A small toy pet has a lit face, and this is the clear cover over it. It must look like part of the body's egg-shaped skin and must not come out forwards.

Datum: centre of the face opening's plane, z outward, y up, millimetres.

- The two body shells, 1.4 thick, leave an oval opening 32.4 x 27.8. Low at each side, just above the shells' seam, the upper shell is cut back from this oval. The skin to be continued rises about 8.5 at the centre.
- Behind it, a flat plate of the same oval, cut off above y = 10.6, has its front at z = −2.8 and supports the cover.
- An opaque mask inside lies 1.3 below the outer skin.
- A head button needs the space x = ±5.6, above y = 10.6 and behind z = −1.8.

The 40 g toy falls 800 mm, sometimes on its face: 0.31 J. Children's fingers touch it daily. Make 200,000 a year.

Clear and able to take a fall on the face: that points to polycarbonate, injection moulded between a polished cavity and core.

The skirt is 32.2 x 27.6 mm at its back, which leaves 0.1 mm all round in the oval opening. It narrows toward the front by 0.6°, so the gap grows to just under 0.2 mm at the chin, and is about 0.45 mm where the upper shell is cut back at the seam. At its back a brim flares out along the bottom and at the upper corners; at the sides it runs out. It reaches up to 0.7 mm behind the shells' edge, so the closed shells trap the dome and it cannot be pulled out.

The wall is 1.1 mm thick and follows the skin, so the mask behind it has 0.2 mm of air. The skirt's flat back edge, about 1 mm wide inside the brim, gives the plate a surface for cement, except at its cut-off top.

A notch 11.2 mm wide in the top of the skirt clears the head button. The mould parts behind the brim, and the gate is at the bottom edge, hidden under the chin.

To leave such a mould, the skirt starts at z = −2.8, level with the back edge. If it started at −2.5, about 6 mm of each side, where the brim runs out, would have a groove 0.3 mm high and up to 0.16 mm deep: an undercut. The outside of the skirt is a little over 3 mm high there, and without its 0.6° of draft it would scuff on the polished cavity.

The model, in CadQuery:

```python
"""Face dome."""

from math import cos, pi, radians, sin
import cadquery as cq

HALF_W, NOSE, RUMP, CROWN = 20, 26.5, 29, 38
PLAN_FULL, CROWN_FULL = 2.45, 2.4
SEAM, BELLY, SOLE = 17, 1.5, 0.6  # seam height, ground clearance and the flat share of the belly
WALL = 1.4
FACE_Y, FACE_Z, FACE_TILT, FACE_W, FACE_H, FACE_LAND = -17, 23.1, 20, 33.6, 29, 0.6
FACE = cq.Plane(
    origin=(0, FACE_Y, FACE_Z),
    xDir=(1, 0, 0),
    normal=(0, -cos(radians(FACE_TILT)), sin(radians(FACE_TILT))),
)
DOME_WALL, DOME_PLAY, DOME_BRIM, DOME_BACK = 1.1, 0.1, 0.8, -2.8
FAR = 60


def loop(points):
    """A smooth closed curve through the points."""
    edge = cq.Edge.makeSpline(
        [cq.Vector(*p) for p in points], periodic=True, parameters=list(range(len(points) + 1))
    )
    return cq.Wire.assembleEdges([edge])


def full(a, b, power):
    return (abs(a) ** power + abs(b) ** power) ** (1 / power)


def brick(x0, x1, y0, y1, z0, z1):
    return cq.Workplane("XY", origin=(x0, y0, z0)).box(x1 - x0, y1 - y0, z1 - z0, centered=False)


def plan(inset=0.0, size=1.0, z=0.0):
    """The body's outline seen from above, inset under the skin and scaled."""
    points = []
    for k in range(24):
        across, along = sin(k * pi / 12), cos(k * pi / 12)
        r = size / full(across, along, PLAN_FULL)
        points.append((r * across * (HALF_W - inset), r * along * ((RUMP if along > 0 else NOSE) - inset), z))
    return loop(points)


def skin(inset=0.0):
    """The whole egg, or what lies deeper than inset under its skin."""
    sole = SOLE * HALF_W / (HALF_W - inset)
    below = [(sole + (1 - sole) * sin(radians(a)), SEAM - (SEAM - BELLY - inset) * cos(radians(a))) for a in (0, 12, 26, 42, 58, 74)]
    rays = [(cos(radians(a)), sin(radians(a))) for a in (0, 12, 24, 36, 48, 59, 70, 80, 87)]
    above = [(c / full(c, s, CROWN_FULL), SEAM + (CROWN - SEAM - inset) * s / full(c, s, CROWN_FULL)) for c, s in rays]
    return cq.Solid.makeLoft([plan(inset, size, z) for size, z in below + above])


def oval_points(inset):
    return [((FACE_W / 2 - inset) * sin(k * pi / 10), (FACE_H / 2 - inset) * cos(k * pi / 10)) for k in range(20)]


def oval(inset, z=0.0):
    """The face's outline, inset from the rim."""
    return loop([(x, y, z) for x, y in oval_points(inset)])


def oval_loft(inset0, z0, inset1, z1):
    return cq.Workplane(obj=cq.Solid.makeLoft([oval(inset0, z0), oval(inset1, z1)], True))


def face_skin(inset):
    return cq.Workplane(obj=skin(inset).moved(FACE.location.inverse))


def dome_notch():
    return brick(-5.6, 5.6, 5, FAR, DOME_BACK - 1, -1.8)


edge = FACE_LAND + DOME_PLAY

# Flares out behind both shells
brim = oval_loft(edge - DOME_BRIM, DOME_BACK, edge - DOME_BRIM + 0.14, 10).intersect(face_skin(WALL + 0.04))

hollow = oval_loft(edge + DOME_WALL - 0.07, DOME_BACK - 1, edge + DOME_WALL + 0.14, 10).intersect(face_skin(DOME_WALL))

# The skirt starts level with the back edge and narrows toward the front, so that it leaves the cavity
dome = (
    oval_loft(edge, DOME_BACK, edge + 0.14, 10)
    .intersect(face_skin(0))
    .union(brim)
    .cut(hollow)
    # Room for the head button
    .cut(dome_notch())
)

result = dome
```
